Through the hollow first axis of a robot arm run two cable looms, 28 and 18 mm across, and this part must keep them out of the gear oil around them and away from a gear sleeve of 104 mm bore that turns at up to 735 rpm. It hangs from the rotating column, where it sits oil-tight in a bore of 102 mm, 24 mm deep, under a milled face 116 mm across; measured down from that face, the gear sleeve lies between 47 and 224 mm, and a rotary shaft seal of 100 × 120 × 12 mm in the fixed base between 238 and 250 mm. The part goes in from above, turns with the column through ±185° at up to 105°/s, carries no load but the rubbing of the looms, and is made 400 times a year.

The seal fixes the outside at 100 mm, which leaves 2 mm a side to the fast gear sleeve. I bore it to 90 mm: a 5 mm wall is stiff enough to turn and grind, and the looms get plenty of room to twist.

The tube reaches 260 mm below the column's face, 10 mm past the seal, and its end has a cone down to 94.5 mm at 30°, 4.8 mm long, to lead the lip on. A plain 1.5 mm chamfer would be too little: it would leave the end 97 mm across, where a seal for a 100 mm shaft needs 94.5 mm and a slope of 15 to 30° to the axis, so the lip could fold over as the tube goes in and let oil down to the looms. The cone also sets the bore: at 90 mm, 0.75 mm of end face is left beside the bore's own chamfer, and at 92 mm there would be none. At the top it steps up to 102.06 mm for a press fit, set with sealant. Because that seat is larger than the seal's track, the track passes through the column's bore without touching it. A 112 mm collar, 6 mm thick, stops the tube at the right depth.

It is turned from C45, which can be hardened where the seal runs. Track and press seat are ground in one set-up: if they ran out against each other, the lip would have to follow the error at every turn of the column.

CAD program (build123d, mm):

```python
"""Cable tube."""

import math
from functools import cache
from build123d import *

ADD = Mode.ADD
CUT = Mode.SUBTRACT
MIDDLE = [(0, 0)]
lead_in = 0.5
a1_face = 187
deck = 425
cable_tube = (90, 100, 112, deck - a1_face + 22, 6)  # bore, outside, collar, length under it, collar's height
seal_cone = (94.5, 4.8)  # leads the seal's lip on: diameter at the tube's end, length
tube_seat, tube_press = 102, 0.06


def outline(corners):
    """A sketch from corners (x, y) or (x, y, radius)."""
    turning = sum(a[0] * b[1] - a[1] * b[0] for a, b in zip(corners, [*corners[1:], corners[0]]))
    with BuildSketch() as sketch:
        Polygon(*[c[:2] for c in (corners if turning > 0 else corners[::-1])], align=None)
        for radius in sorted({c[2] for c in corners if len(c) > 2 and c[2]}):
            wanted = [c[:2] for c in corners if c[2:] == (radius,)]
            fillet([v for v in sketch.vertices() if any(math.dist((v.X, v.Y), c) < 1e-4 for c in wanted)], radius)
    return sketch.sketch


def turned(profile, plane=Plane.XY, mode=ADD, spots=MIDDLE):
    """Revolves corners (radius, height) about the plane's normal, at each spot."""
    with BuildPart() as one:
        revolve(Plane.XZ * outline(profile), Axis.Z)
    add([plane.location * Pos(*spot) * one.part.solid() for spot in spots], mode=mode)


def drill(*patterns):
    for h in patterns:
        r, full = h.drill / 2, h.thread or (h.depth - 0.5) * h.reamed
        mouth = [(h.d / 2, 0.2), (h.d / 2, -full), (r, -full)] if full else [(r, 0.2)]
        turned([(0, 0.2), *mouth, (r, -h.depth), (0, -h.depth - r / math.tan(math.radians(59)))], h.face, CUT, h.spots)


def stepped(start, *steps, bore=0, edge=lead_in):
    """A shaft from z = start through steps (diameter, up to z), its ends chamfered."""
    points, z = [], start
    for d, end in steps:
        points += [(d / 2, z), (d / 2, end)]
        z = end
    (r0, _), (r1, _), r = points[0], points[-1], bore / 2
    inside = [(r + edge, z), (r, z - edge), (r, start + edge), (r + edge, start)] if bore else [(0, z), (0, start)]
    return [(r0 - edge, start), (r0, start + edge), *points[1:-1], (r1, z - edge), (r1 - edge, z), *inside]


cable_tube_profile = [(seal_cone[0] / 2, -cable_tube[3]), (cable_tube[1] / 2, seal_cone[1] - cable_tube[3]),  # the cone, in place of the lower end's chamfer
                      *stepped(-cable_tube[3], (cable_tube[1], -28), (tube_seat + tube_press, 0), (cable_tube[2], cable_tube[4]), bore=cable_tube[0], edge=1.5)[2:]]  # pressed in with sealant


def turned_part(profile, *holes):
    with BuildPart() as part:
        turned(profile)
        drill(*holes)
    return part.part


@cache
def make_cable_tube():
    return turned_part(cable_tube_profile)


result = make_cable_tube()
```
